- Holds the plain bush in which one end of a swinging jet tube turns, above the roof of a dredging head.
- Bush: bronze, 36 mm outside and 44 mm long, with a flange at the tube's end.
- The bush's axis lies 51 mm above the roof and parallel to it.
- Under the block lies a rubber pad that is 1.7 mm thick when squeezed.
- The roof is 4 mm sheet, reached from below. It has two 11 mm holes, 24 mm either side of the axis, under the middle of the bush's length.
- Load on the bush, from the ram that swings the tube: up to 2.2 kN, either way along a line that stands 58 to 73 degrees to the roof.
- Spray, sludge and knocks from stones.
- Forty a year.

The load's sideways part, 51 mm above the roof, tries to tip the block, so its foot is long: 80 mm, with 16 mm beyond each screw. At 58 degrees, 1.2 kN pushes sideways while 1.9 kN lifts. Tipping about one edge, (1.2 kN × 51 mm + 1.9 kN × 40 mm) / 64 mm puts about 2.1 kN into the far screw, little for an M10.

The block is milled all over from 304 and left bare. A welded stand would need its bore machined after welding anyway, and at forty a year one solid piece is simpler.

It is 44 mm wide, so the bush is held over its whole length; the bore is 36 mm and the bush is pressed in. The foot lies 49.3 mm below the axis, which with the squeezed pad makes up the 51. Two M10 threads, 19 mm deep, come up from the foot and stay clear of the bore. The screws enter from inside the hood, as the roof is reached from below. The edges round the two faces where the bore opens have a 1.5 mm chamfer, and the top corners are rounded.

The model, in build123d:

```python
"""Bearing block. The origin is on the bush's axis, at the face that the bush's flange meets; y points up from the roof, and z along the bush."""

from math import acos, atan2, cos, degrees, dist, hypot, radians, sin, tan
from build123d import *

SIDES = (-1, 1)
LEAD_IN = 0.5
JOINT_GAP = 1.7


def polar(centre, r, angle):
    return centre[0] + r * cos(radians(angle)), centre[1] + r * sin(radians(angle))


JET_UP = 51
BLOCK_L = 80
BLOCK_H = 96
BLOCK_W = 44
BLOCK_BOLT = 24
BLOCK_EDGE = 1.5
JET_BUSH_D = 36
PITCH = {3: 0.5, 4: 0.7, 5: 0.8, 6: 1, 8: 1.25, 10: 1.5, 12: 1.75, 20: 2.5}


def outline(*corners):
    """A face inside a band laid anticlockwise round circles (x, y, r): r = 0 is a sharp corner, r < 0 a hollow one."""
    runs = []
    for (x0, y0, r0), (x1, y1, r1) in zip(corners, corners[1:] + corners[:1]):
        lean = (r0 - r1) / hypot(x1 - x0, y1 - y0)
        normal = degrees(atan2(y1 - y0, x1 - x0) - acos(round(lean) if abs(lean) > 1 - 1e-9 else lean))
        runs.append((polar((x0, y0), r0, normal), polar((x1, y1), r1, normal), normal))
    with BuildSketch() as sketch:
        with BuildLine():
            for (x, y, r), (_, arrive, before), (leave, end, after) in zip(corners, runs[-1:] + runs[:-1], runs):
                if r:
                    sweep = (after - before) % 360 if r > 0 else -((before - after) % 360)
                    ThreePointArc(arrive, polar((x, y), r, before + sweep / 2), leave)
                if dist(leave, end) > 1e-4:
                    Line(leave, end)
        make_face()
    return sketch.sketch


def sharp(*points):
    return [(x, y, 0) for x, y in points]


def round_body(*steps, bore=(), edge=LEAD_IN):
    """A body of revolution about z from outside steps (diameter, from, to) and bores (diameter, from, to), its outer edges chamfered."""
    with BuildPart() as part:
        with BuildSketch(Plane.XZ) as half:
            for rows, mode in ((steps, Mode.ADD), (bore, Mode.SUBTRACT)):
                for d, z0, z1 in rows:
                    with Locations((0, z0)):
                        Rectangle(d / 2, z1 - z0, align=Align.MIN, mode=mode)
            face = half.face()
            proud = [v for v in half.vertices() if v.X > 0 and sum(face.is_inside((v.X + a, v.Y + b, 0)) for a in (-0.01, 0.01) for b in (-0.01, 0.01)) == 1]
            if edge:
                chamfer(proud, edge)
        revolve(axis=Axis.Z)
    return part.part


def drilled(mouth, way, d, depth, pilot=None, pilot_depth=None):
    """The room of a blind hole with its drill point; a tapped one is d wide for depth, then as wide as its tap drill."""
    r, end = (pilot or d) / 2, pilot_depth or depth
    with BuildPart() as room:
        with BuildSketch(Plane.XZ):
            Polygon((0, 0), (d / 2, 0), (d / 2, depth), *([(r, depth), (r, end)] if pilot else []), (0, end + r * tan(radians(20))), align=None)
        revolve(axis=Axis.Z)
    return Plane(mouth, z_dir=way) * room.part


def tap_drill(d, pitch=None):
    return round(d - (pitch or PITCH[d]) + 0.01, 1)


def tapped(mouth, way, d, depth, pitch=None):
    return drilled(mouth, way, d, depth, tap_drill(d, pitch), depth + 2 * (pitch or PITCH[d]))


def less(body, *rooms):
    with BuildPart() as part:
        add(body)
        add(list(rooms), mode=Mode.SUBTRACT)
    return part.part


BLOCK_FOOT = JET_UP - JOINT_GAP  # the block stands on a rubber pad, on which it settles in line with the tube


def jet_block():
    with BuildPart() as part:
        with BuildSketch():
            add(outline(*sharp((-BLOCK_L / 2, -BLOCK_FOOT), (BLOCK_L / 2, -BLOCK_FOOT)), *[(s * (BLOCK_L / 2 - 4), BLOCK_H - JET_UP - 4, 4) for s in (1, -1)]))
        extrude(amount=BLOCK_W)
        chamfer([edge for side in part.faces().filter_by(Plane.XY) for edge in side.edges()], BLOCK_EDGE)
        add([tapped((s * BLOCK_BOLT, -BLOCK_FOOT, BLOCK_W / 2), (0, 1, 0), 10, 19) for s in SIDES], mode=Mode.SUBTRACT)
    return part.part


result = less(jet_block(), round_body((JET_BUSH_D, 0, BLOCK_W), edge=0))
```
